Cooling air leaves a generator's alternator through an opening on each side of a cast housing. Design the screen that closes one opening; we need 600 a year.

Two upright flanges, each 14 mm thick, frame the opening. They are 107 mm apart and 135 mm over their outsides. Their flat edges are 326 mm high, and the lower corners are rounded to a radius of 4 mm. From the middle of their lower end, M5 threads lie 60.5 mm to each side, at heights of 13 and 311 mm. A rain hood shares the upper two screws.

The underside is open too. The housing's wall starts again 99 mm inward and 6 mm up. From 67 mm inward, the round flanges bulge below the lower end.

Let out 0.11 m³/s. A fan turns 49 mm behind the flats, and no finger may reach it. The set works in dust and blown rain.

The screen has to pass air and stop fingers on two faces, so one sheet folded once does both. It is 1.5 mm DC01, laser-cut, bent and powder-coated.

The upright face has 72 slots of 8 x 29 mm. At 8 mm wide they suit a fan 49 mm away, since ISO 13857 asks for 20 mm. Together they open 72 x 232 = 16,700 mm², so the air leaves at 0.11 / 0.0167 = 6.6 m/s. The webs between the slots are 3.5 to 4 mm, and a plain band across the middle stiffens the face.

The lower edge turns in by 97 mm and ends just short of the housing's wall. Its first part covers the full 135 mm. From 62 mm inward it narrows to 91 mm, so that it passes between the bulging flanges with 8 mm on each side. Four 5.5 mm holes take the M5 screws.

The part in build123d (millimetres):

```python
"""Outlet screen. The middle of the flanges' lower end, on the flats, lies at x = 0, y = -227, z = 490; inward is +y, up is +z."""

from functools import cache
from math import acos, sin, tan
from build123d import *

SIDES = (-1, 1)
SAE_X = 100
ADAPTOR_X = 235
FLANGE_T = 14
SCREEN_Y = 227
SCREEN_Z = (490, 816)
SCREEN_SCREWS = [(x, z) for x in (SAE_X + FLANGE_T / 2, ADAPTOR_X - FLANGE_T / 2) for z in (503, 801)]
SHEET = 1.5
ADD = Mode.ADD
CUT = Mode.SUBTRACT
X, Y, Z = Vector(1, 0, 0), Vector(0, 1, 0), Vector(0, 0, 1)


def across(axis, at):
    return {"X": Plane.YZ.offset(at), "Y": Plane.XZ.offset(-at), "Z": Plane.XY.offset(at)}[axis]


def way_of(axis):
    return {"X": X, "Y": Y, "Z": Z}[axis]


def rounded_edges(points, radii, closed):
    """Straights and tangent arcs through the corners."""
    points, count, corners = [Vector(p) for p in points], len(points), []
    for k, (p, r) in enumerate(zip(points, radii)):
        if not r or not closed and k in (0, count - 1):
            corners.append((p, None, p))
            continue
        a, b = (points[k - 1] - p).normalized(), (points[(k + 1) % count] - p).normalized()
        half = acos(a.dot(b)) / 2
        corners.append((p + a * (r / tan(half)), p + (a + b).normalized() * (r / sin(half) - r), p + b * (r / tan(half))))
    edges = []
    for k, (start, middle, end) in enumerate(corners):
        if middle is not None:
            edges.append(Edge.make_three_point_arc(start, middle, end))
        if closed or k < count - 1:
            straight = corners[(k + 1) % count][0] - end
            assert straight.dot(points[(k + 1) % count] - points[k]) > -1e-4, f"no room for the bend after {points[k]}"
            if straight.length > 1e-6:
                edges.append(Edge.make_line(end, end + straight))
    return edges


def outline(*corners):
    """A face through corners (u, v) or (u, v, radius)."""
    face = Face(Wire(rounded_edges([c[:2] for c in corners], [c[2] if len(c) > 2 else 0 for c in corners], True)))
    return face if face.normal_at().Z > 0 else -face


def rect(u0, u1, v0, v1, r=0):
    return outline((u0, v0, r), (u1, v0, r), (u1, v1, r), (u0, v1, r))


def disc(d, at=(0, 0)):
    return Face(Wire.make_circle(d / 2, Plane.XY.shift_origin(at)))


def folded(points, t, r=None):
    """The section of a sheet of thickness t that lies to the left of the line, with inside bend radius r."""
    r, points = r or t, [Vector(p) for p in points]
    ways = [(b - a).normalized() for a, b in zip(points, points[1:])]
    near, far = [], []
    for p, a, b in zip(points, ways[:1] + ways, ways + ways[-1:]):
        q, turn = p + Z.cross(a + b) * (t / (1 + a.dot(b))), a.cross(b).Z
        near.append((p.X, p.Y, 0 if abs(turn) < 1e-9 else r + t * (turn > 0)))
        far.append((q.X, q.Y, 0 if abs(turn) < 1e-9 else r + t * (turn < 0)))
    return outline(*near, *far[::-1])


def prism(axis, start, end, sections, mode=ADD, draft=0):
    """Extrudes sections along an axis; with draft they narrow towards the end."""
    sections = sections if isinstance(sections, list) else sections.faces()
    sketch = [across(axis, start) * s for s in sections]
    way = way_of(axis) * (1 if end > start else -1)
    extrude([s if s.normal_at().dot(way) > 0 else -s for s in sketch], abs(end - start), way, taper=draft, mode=mode)


def block(x0, x1, y0, y1, z0, z1, mode=ADD, r=0):
    """A box, with all edges rounded by r."""
    solid = Solid.make_box(abs(x1 - x0), abs(y1 - y0), abs(z1 - z0), Plane(origin=(min(x0, x1), min(y0, y1), min(z0, z1))))
    add(solid.fillet(r, solid.edges()) if r else solid, mode=mode)


def boss(axis, start, end, d, *centres, mode=ADD):
    prism(axis, start, end, [disc(d, c) for c in centres or [(0, 0)]], mode)


def holes(axis, start, end, d, *centres):
    boss(axis, start, end, d, *centres, mode=CUT)


def steps(first, last, count):
    return [first + (last - first) * k / (count - 1) for k in range(count)]


CLEAR = {4: 4.5, 5: 5.5, 6: 6.6, 8: 9, 10: 11, 12: 13.5}


@cache
def make_outlet_screen():
    middle, half, (z0, z1) = (SAE_X + ADAPTOR_X) / 2, (ADAPTOR_X - SAE_X) / 2, SCREEN_Z
    with BuildPart() as part:
        prism("X", -half, half, folded([(-130, z0), (-SCREEN_Y, z0), (-SCREEN_Y, z1 - 4)], SHEET))
        for s in SIDES:
            block(s * (half - 22), s * half, -165, 0, z0 - 5, z0 + 5, CUT)
        rows = [z + 33 * k for z in (516, 662) for k in range(4)]
        prism("Y", -SCREEN_Y - SHEET, -SCREEN_Y, [rect(x - 4, x + 4, z, z + 29) for x in steps(-46, 46, 9) for z in rows], CUT)
        holes("Y", -SCREEN_Y - SHEET, -SCREEN_Y, CLEAR[5], *[(x - middle, z) for x, z in SCREEN_SCREWS])
    return part.part


result = make_outlet_screen()
```
